A gearmotor hangs from its machine by this housing, which also carries the output shaft. Heights are from the mounting face, positive towards the shaft's tip.
- Machine: 110 f8 pilot, 3 mm high; four M10 screws on a 134 mm circle.
- A 6306 bearing (72 x 19) sits from -24 to -5, held both ways against 1,500 N. It takes 5.6 kN radially.
- A 16011 bearing (90 x 11) sits from -54 to -43, free endways, with 3.2 kN.
- A 72 x 12 lip seal sits from -2.5 to 9.5.
- Rear joint at -74, on a paper gasket squeezed to 0.3 mm: the gear ring's 117.98 js6 spigot, 4 mm long, and eight M8 studs on a 134 mm circle, midway between the machine screws and the axes. The studs end at -49.5.
- Grease goes in between the bearings through an R 1/8 plug.
- Indoor dust and splashes; 3,000 a year.

Both bearings, the seal and the gear ring must share one axis, so I want a stiff body whose seats can be bored together. Grey iron, sand cast round a core, gives that. The register, the 90 mm seat and the 72 mm bore all open to the rear, and one holding can cut them in line.

The 72 mm bore has no shoulder at the 6306. Two grooves, 75 mm across, take retaining rings that hold the bearing both ways, and the same bore receives the seal. The 16011 has 0.3 mm of float before its shoulder.

The neck is 99 mm across, so screw heads and nuts on the 134 mm circles can be reached. It swells to 105 mm to keep 7.5 mm of wall round most of the larger seat. The mounting flange is 160 x 9 mm. The rear flange is 12 mm thick, which leaves 12.5 mm of stud for washer and nut. A boss on the neck gives the grease plug its thread.

The model, in OpenSCAD:

```openscad
// Output casing.

$fn = 96;
ROUND_FN = 240;  // the large turned faces
ARC_STEPS = 12;
eps = 0.1;

LEAD = 0.5;
PLUG_D = 9.73;  // R 1/8 pipe thread
PLUG_CORE = 8.8;  // tap drill
B6306 = [30, 72, 19];
B16011 = [55, 90, 11];
CLIP72 = [75, 2.5, 2.65, 6];
RING_D = 150;
REGISTER_D = 118;
RING_SPIGOT = 4;
REGISTER_L = RING_SPIGOT + 0.5;  // room for the gear ring's pins, which may stand out of its spigot
STUDS = 8;
STUD_CIRCLE = 134;
STUD_START = 22.5;
STUD_HOLE = 9;
FLANGE_D = 160;
FLANGE_T = 9;
MOUNT_CIRCLE = 134;
MOUNT_HOLE = 11;
PILOT_D = 109.94;
PILOT_H = 3;
NOSE_D = 84;
NOSE_H = 10;
NECK_D = 99;
NECK_L = 40;
NECK_FILLET = 5;
SWELL_D = 105;
SWELL_FROM = 47;
CASING_L = 74;
BOLT_FLANGE_T = 12;
NECK_PLUG_Z = -33;
NECK_BOSS_W = 18;
NECK_BOSS_L = 20;
NECK_BOSS_H = SWELL_D / 2;
NECK_BOSS_DEPTH = 8;
NECK_BOSS_DRAFT = 30;
PLUG_TAP = 9;
MAIN_BEARING_Z = -24;
BACK_BEARING_Z = -54;
BEARING_FLOAT = 0.3;
CHAMBER_D = 82;

NUT_X = BOLT_FLANGE_T - CASING_L;
COLLAR_X = MAIN_BEARING_Z + B6306[2];

function unit(v) = v / norm(v);

function arc(c, from, to) =
    let (a = from - c, b = to - c, r = norm(a),
         start = atan2(a[1], a[0]),
         sweep = atan2(cross(a, b), a * b))
    [for (i = [0 : ARC_STEPS]) c + r * [cos(start + sweep * i / ARC_STEPS), sin(start + sweep * i / ARC_STEPS)]];

// The corner p between its neighbours: edge > 0 is a chamfer, edge < 0 a fillet's radius.
function corner(p, before, after, edge) =
    let (u = unit(before - p), v = unit(after - p))
    edge > 0 ? [p + edge * u, p + edge * v] :
    let (half = acos(u * v) / 2, r = -edge, t = r / tan(half))
    arc(p + unit(u + v) * r / sin(half), p + t * u, p + t * v);

function at(p) = [p[0] / 2, p[1]];

// Points are [diameter, z] or [diameter, z, edge].
module half_section(points) {
    n = len(points);
    polygon([
        for (i = [0 : n - 1])
            let (p = points[i])
            each len(p) < 3 ? [at(p)]
                : corner(at(p), at(points[(i + n - 1) % n]), at(points[(i + 1) % n]), p[2])
    ]);
}

module turned(points) {
    rotate_extrude($fn = ROUND_FN) half_section(points);
}

module circle_of(d, count, start = 0) {
    for (k = [0 : count - 1])
        rotate([0, 0, start + 360 * k / count]) translate([d / 2, 0, 0]) children();
}

// A place on the side of a round piece, with its z pointing away from the axis.
module outward(angle, r, z) {
    rotate([0, 0, angle]) translate([r, 0, z]) rotate([0, 90, 0]) children();
}

CASING_FRONT = [[NOSE_D, NOSE_H, LEAD], [NOSE_D, PILOT_H], [PILOT_D, PILOT_H, LEAD], [PILOT_D, 0],
                [FLANGE_D, 0, LEAD], [FLANGE_D, -FLANGE_T, LEAD]];
CASING_NECK = [[NECK_D, -FLANGE_T, -NECK_FILLET], [NECK_D, -NECK_L, -8],
               [SWELL_D, -SWELL_FROM, -8], [SWELL_D, NUT_X, -3]];
CASING_REAR = [[RING_D, NUT_X, 1], [RING_D, -CASING_L, LEAD]];
BACK_SEAT_END = BACK_BEARING_Z + B16011[2] + BEARING_FLOAT;
CASING_BORE = [[REGISTER_D, REGISTER_L - CASING_L], [B16011[1], REGISTER_L - CASING_L, 1], [B16011[1], BACK_SEAT_END],
               [CHAMBER_D, BACK_SEAT_END, LEAD], [CHAMBER_D, BACK_SEAT_END + 2], [B6306[1], BACK_SEAT_END + 4]];
CASING_GROOVES = [MAIN_BEARING_Z - CLIP72[2], COLLAR_X];

// The grease plug's boss, which runs out into the neck's swell.
module neck_boss() {
    intersection() {
        hull()
            for (z = [NECK_PLUG_Z, NECK_PLUG_Z - NECK_BOSS_L])
                outward(0, NECK_BOSS_H - NECK_BOSS_DEPTH, z)
                    cylinder(h = NECK_BOSS_DEPTH,
                             r1 = NECK_BOSS_W / 2 + NECK_BOSS_DEPTH * tan(NECK_BOSS_DRAFT),
                             r2 = NECK_BOSS_W / 2);
        translate([0, 0, NUT_X]) cylinder(h = -NUT_X, d = SWELL_D - 0.1, $fn = ROUND_FN);
    }
}

// The round casting, with the grease plug's boss.
module casing_body() {
    turned(concat([[0, NOSE_H]], CASING_FRONT, CASING_NECK, CASING_REAR, [[0, -CASING_L]]));
    neck_boss();
}

module room() {
    turned(concat(
        [[0, -CASING_L - 1], [REGISTER_D + 2 * LEAD, -CASING_L - 1],
         [REGISTER_D + 2 * LEAD, -CASING_L], [REGISTER_D, LEAD - CASING_L]],
        CASING_BORE,
        [[B6306[1], NOSE_H - 1], [B6306[1] + 2, NOSE_H], [B6306[1] + 2, NOSE_H + 1], [0, NOSE_H + 1]]
    ));
}

module plug_hole() {
    translate([0, 0, -PLUG_TAP]) cylinder(h = PLUG_TAP + 1, d = PLUG_D);
    depth = NECK_BOSS_H - B6306[0];
    translate([0, 0, -depth]) cylinder(h = depth + 0.5, d = PLUG_CORE);
}

difference() {
    casing_body();
    room();
    for (z = CASING_GROOVES)
        translate([0, 0, z]) cylinder(h = CLIP72[2], d = CLIP72[0], $fn = ROUND_FN);
    circle_of(MOUNT_CIRCLE, 4, 45)
        translate([0, 0, -FLANGE_T - eps]) cylinder(h = FLANGE_T + 2 * eps, d = MOUNT_HOLE);
    circle_of(STUD_CIRCLE, STUDS, STUD_START)
        translate([0, 0, -CASING_L - eps]) cylinder(h = BOLT_FLANGE_T + 2 * eps, d = STUD_HOLE);
    outward(0, NECK_BOSS_H, NECK_PLUG_Z) plug_hole();
}
```
